A driven wheel rolls along the underside of round curtain rods, 15 to 40 mm thick, painted, plated or wooden. The rod's underside runs 15 mm from the wheel's axis and is pressed on with 62 to 93 N; the wheel must push with 34 N without slipping. The tread goes on a glass-filled nylon hub, 21 mm wide, whose rim is 24.4 mm across in the middle and 24.1 mm at its edges. Fixed walls stand 11 mm to each side of the wheel's middle, and a fixed ring of 31 mm bore surrounds all but its top. It sits in a sunny window for years, and must not mark the rod. One per device, 200,000 a year.

On the thinnest rod the grip needed is 34 / 62 = 0.55, which rubber can give on a clean rod. EPDM stands sun and ozone, so it suits a window. The common black kind is filled with carbon black, which can leave marks on a pale rod. So the compound must be light grey, filled with silica or clay and cured with peroxide, with titanium dioxide to shield it from the sun in place of the carbon black.

The tyre is vulcanised onto the hub over a bonding agent. A slipped-on ring could creep round under the push; a bonded one can't. The hub's slight barrel shape also holds it sideways.

The tread is a plain cylinder, 30 mm across and 21 mm wide, so a rod that sits off centre still finds the full radius. About 2.8 mm of rubber lets it flatten under the rod while the wheel's size hardly changes. There is no pattern, as the rod is dry and full contact grips best. The outer edges are rounded by 0.5 mm, and the mould parts at one edge, so no flash runs on the rod.

The model, in CadQuery:

```python
"""Tyre."""

import cadquery as cq

WHEEL_D = 30
WHEEL_Y = (-10.5, 10.5)
HUB_D = 24.4


def turned(*profile):
    """A profile of radius and height, revolved about Z."""
    return cq.Workplane("XZ").polyline(profile).close().revolve(360, (0, 0, 0), (0, 1, 0))


def hub_rim():
    middle, r = sum(WHEEL_Y) / 2, HUB_D / 2
    return [(r - 0.15, WHEEL_Y[0]), (r, middle), (r - 0.15, WHEEL_Y[1])]


result = (
    turned(*hub_rim(), (WHEEL_D / 2, WHEEL_Y[1]), (WHEEL_D / 2, WHEEL_Y[0]))
    .edges("%CIRCLE")
    .edges(cq.selectors.RadiusNthSelector(-1))
    .fillet(0.5)
)
```
